This plate carries the front bumper of a small indoor robot, with three distance sensors. Measure x from the centre plane and z from the ground, in mm.

Behind it:
- chassis floor, z 27 to 33, with a nose 3 long from x −20 to 20 and M3 threads at x ±38, z 30;
- shelf, z 48 to 51, with noses 3 long at x 37 to 59 on both sides;
- ears of both, which give support out to x 84.

In front:
- a rub strip, 177 long and 21 high with round ends, centred on z 42. It must hide the plate's top corners. Its lower edge is raised by 2 from x 22 to 55 on both sides, clear of the M3 screws' heads;
- a filler 3 thick between strip and plate, with the same raised lower edge. It lies round the sensor boards and takes a knock past them to the plate;
- sensor boards centred on x 0 and ±77.5, z 42. Two M2 screws per board, 12.7 apart on a level line, come from behind and end in the strip. Each board's plug, 2.9 wide and 7 high, points rearward.

A corner may take 100 N rearward at x 77.5, z 48. We build 100 robots a year.

Most of this plate is decided by what passes through it, so a 3 mm acrylic sheet cut by laser suits: as thick as the noses are long, with every opening made in one cut.

It spans 174 mm and runs from z 26 to 51. The noses of floor and shelf enter notches that are open at the bottom and top edges, with 0.1 mm of play at each flank. They set the plate's height and side position; two M3 screws at x ±38 only hold it on.

Each sensor gets an opening 6 wide and 10 high, 1.5 mm larger than its plug all round, between two 2.2 mm screw holes. The outermost hole keeps 2 mm of sheet to the edge.

The 8 mm corners stay about 1 mm inside the strip's round ends at the top. The corner load passes straight through the sheet into the shelf's ear behind it, so the plate is pressed and hardly bent.

The part in CadQuery (millimetres):

```python
"""Bumper plate, drawn lying flat: y is the height above the ground, and z runs forward from the plate's back."""

import cadquery as cq

THIN, THICK, PLAY = 3, 6, 0.2  # sheets are measured and sorted to within 0.1
M2_HOLE = 2.2
M3_HOLE = 3.4
SIDES = (1, -1)  # the robot's left, then its right
FLOOR_Z = 27
FLOOR_TOP = FLOOR_Z + THICK
BUMPER_Z = (26, 51)
BUMPER_HALF = 87
BUMPER_SCREW_X = 38
RANGE_X = (-77.5, 0, 77.5)
RANGE_Z = 42
RANGE_HOLES = 12.7
RANGE_PLUG_WAY = (6, 10)
SHELF_Z = 48
SHELF_NOSE = (37, 59)
FLOOR_NOSE = 20


def panel(u0, u1, v0, v1):
    return (
        cq.Workplane("XY")
        .center((u0 + u1) / 2, (v0 + v1) / 2)
        .rect(abs(u1 - u0), abs(v1 - v0))
        .extrude(THIN)
    )


def mortise(u0, u1, v0, v1):
    """The opening for a tab of that size."""
    return panel(min(u0, u1) - PLAY / 2, max(u0, u1) + PLAY / 2, min(v0, v1) - PLAY / 2, max(v0, v1) + PLAY / 2)


RANGE_SCREWS = [(x + i * RANGE_HOLES / 2, RANGE_Z) for x in RANGE_X for i in SIDES]

plug_ways = (
    cq.Workplane("XY")
    .pushPoints([(x, RANGE_Z) for x in RANGE_X])
    .rect(*RANGE_PLUG_WAY)
    .extrude(THIN)
    .edges("|Z")
    .fillet(1)
)

part = panel(-BUMPER_HALF, BUMPER_HALF, *BUMPER_Z).edges("|Z").fillet(8)
part = part.cut(mortise(-FLOOR_NOSE, FLOOR_NOSE, BUMPER_Z[0], FLOOR_TOP))
for side in SIDES:
    part = part.cut(mortise(side * SHELF_NOSE[0], side * SHELF_NOSE[1], SHELF_Z, BUMPER_Z[1]))

result = (
    part.cut(plug_ways)
    .faces(">Z")
    .workplane(origin=(0, 0, THIN))
    .pushPoints([(side * BUMPER_SCREW_X, FLOOR_Z + THICK / 2) for side in SIDES])
    .hole(M3_HOLE)
    .faces(">Z")
    .workplane(origin=(0, 0, THIN))
    .pushPoints(RANGE_SCREWS)
    .hole(M2_HOLE)
)
```
